A generator set of up to 1,200 kg stands on two steel skids. This part closes each skid end, lets the set ride over timbers when dragged, and takes a strap hook on the truck.

Datum: ground level, at the end of the skid's foot plate, on its outer edge.
- Foot plate: 65 mm wide, 4.8 mm thick, ends at the datum.
- Skid web: upright, 4.8 mm thick, 60 to 65 mm inboard, 200 mm high. It runs on past the foot; its end will be cut to suit this part.
- Sill: above 200 mm height, its end face 60 mm beyond the datum.
- Reach: at most 130 mm beyond the datum.
- Timbers: 50 mm high, pressing with up to 3 kN.
- Strap: 1 kN, outward and down at 45°. Its hook needs a 20 mm opening and 40 mm free behind.
- Outdoors, on wet ground.
- 1,600 a year.

The part must be a runner and a strap point in one, so I fold it from a single strip of S235, 4.76 mm thick and 70 mm wide. It is laser-cut, bent twice by 45°, welded to foot and web, then powder-coated.

From the foot it runs level for 44 mm, rises 70 mm over the next 70 mm, then stands upright to 250 mm. The slope is higher than the 50 mm timbers. Most of their load goes into the web edge behind it; the outer side overhangs the web by 60 mm and may dent first.

The 26 mm strap hole is centred at 220 mm, above the web's top, so a hook can pass through. Behind it 49 mm stay free to the sill. The strap's outward pull is 0.71 kN. At the web's top it bends the plate with 707 x 20 / 264 = 54 MPa. The hole also lies 27 mm beside the web; if only a 50 mm strip resists that, it adds about 100 MPa. The top corners are rounded to 25 mm.

CAD program (FreeCAD, mm):

```python
"""Skid nose. x points outward along the skid and z up; the origin lies in the middle of the strip's width, 35 mm inboard of the datum."""

import math
import FreeCAD as App
import Part
from FreeCAD import Vector

X = Vector(1, 0, 0)
PLATE = 4.76
BEND_R = 9
LENGTH = 2208
SILL_W = 70
NOSE_FROM, NOSE_RISE, NOSE_H = 990, 70, 250


def edges_at(shape, *centres):
    """The edges whose midpoints lie at the given points."""
    return [e for e in shape.Edges if any(e.CenterOfMass.distanceToPoint(c) < 0.01 for c in centres)]


reach = LENGTH / 2 - NOSE_FROM
mitre = PLATE * math.tan(math.radians(45 / 2))

# The section of the folded sheet, in x and z
outer = [Vector(reach - NOSE_RISE, 0, 0), Vector(reach, 0, NOSE_RISE)]
inner = [Vector(reach - NOSE_RISE - mitre, 0, PLATE), Vector(reach - PLATE, 0, NOSE_RISE + mitre)]
corners = [
    Vector(0, 0, 0),
    *outer,
    Vector(reach, 0, NOSE_H),
    Vector(reach - PLATE, 0, NOSE_H),
    *inner[::-1],
    Vector(0, 0, PLATE),
]
section = Part.Face(Part.makePolygon(corners + corners[:1]))
section.translate(Vector(0, -SILL_W / 2, 0))
part = section.extrude(Vector(0, SILL_W, 0))

# Bends
part = part.makeFillet(BEND_R + PLATE, edges_at(part, *outer))
part = part.makeFillet(BEND_R, edges_at(part, *inner))

# Top corners
top = [Vector(reach - PLATE / 2, y, NOSE_H) for y in (-SILL_W / 2, SILL_W / 2)]
part = part.makeFillet(25, edges_at(part, *top))

part = part.cut(Part.makeCylinder(26 / 2, PLATE + 2, Vector(reach + 1, 0, NOSE_H - 30), -X))

result = part
Part.show(result)
```
